- Keeps a treatment chair's armrest level while the backrest reclines. Two per chair, 2,400 a year.
- It ties a lug on the seat frame to a lever on the arm's pivot, in a parallelogram. The distance between its pins must equal that from back hinge to arm pivot: 256 mm along the back and 5 mm across it.
- Both pins are 10 mm, and sit in 10.3 mm holes in the lug and the lever. The lug, 5 mm thick, and the lever, 8 mm thick, have their outer faces in one plane; the part runs outside them.
- The back's rear panel is 39 mm from the line of the pins at the closest.
- Load: 400 N on the arm, 400 mm from its pivot. The lever's effective length is 67 mm at worst. The arm folds up freely through 180°, where only its own weight pushes back.
- The arm may drift 5° at most.

The arm's moment is 160 Nm, and over 67 mm that makes 2,400 N. In use it is a pull, because the arm lifts freely off its stop; folded right back, the arm pushes only with its own weight. With next to no buckling to resist, a flat strip is enough, and since both neighbours share one plane it needs no joggle.

I cut it by laser from 5 mm S355, 24 mm wide with full round ends. Beside a hole 13.7 x 5 mm is left, which gives 35 MPa if the pull is spread evenly. But lug and lever both pull from the inner side, at worst on the strip's face, 2.5 mm off its middle; that bending adds 105 MPa. The 140 MPa in all is well below the steel's yield of 355 MPa. Half its width is 12 mm, so 27 mm stays open to the panel.

The pitch is what matters: √(256² + 5²) = 256.05 mm, cut in one setting. The 10.3 mm holes leave room for powder coat and free turning. Their play is 0.6 mm over both pins, and the holes in lug and lever add as much again. The 1.2 mm turns the arm by one degree at a lever of 67 mm, well inside the 5° allowed.

The part in CadQuery (millimetres):

```python
"""Link."""

import math
import cadquery as cq

THIN = 5
HINGE_DEPTH = 15
PIN_HOLE = 10.3
ARM_X = 256
ARM_DEPTH = 20
LINK = math.hypot(ARM_X, ARM_DEPTH - HINGE_DEPTH)

result = (
    cq.Workplane("XY")
    .center(LINK / 2, 0)
    .slot2D(LINK + 24, 24)
    .pushPoints([(-LINK / 2, 0), (LINK / 2, 0)])
    .circle(PIN_HOLE / 2)
    .extrude(THIN / 2, both=True)
)
```
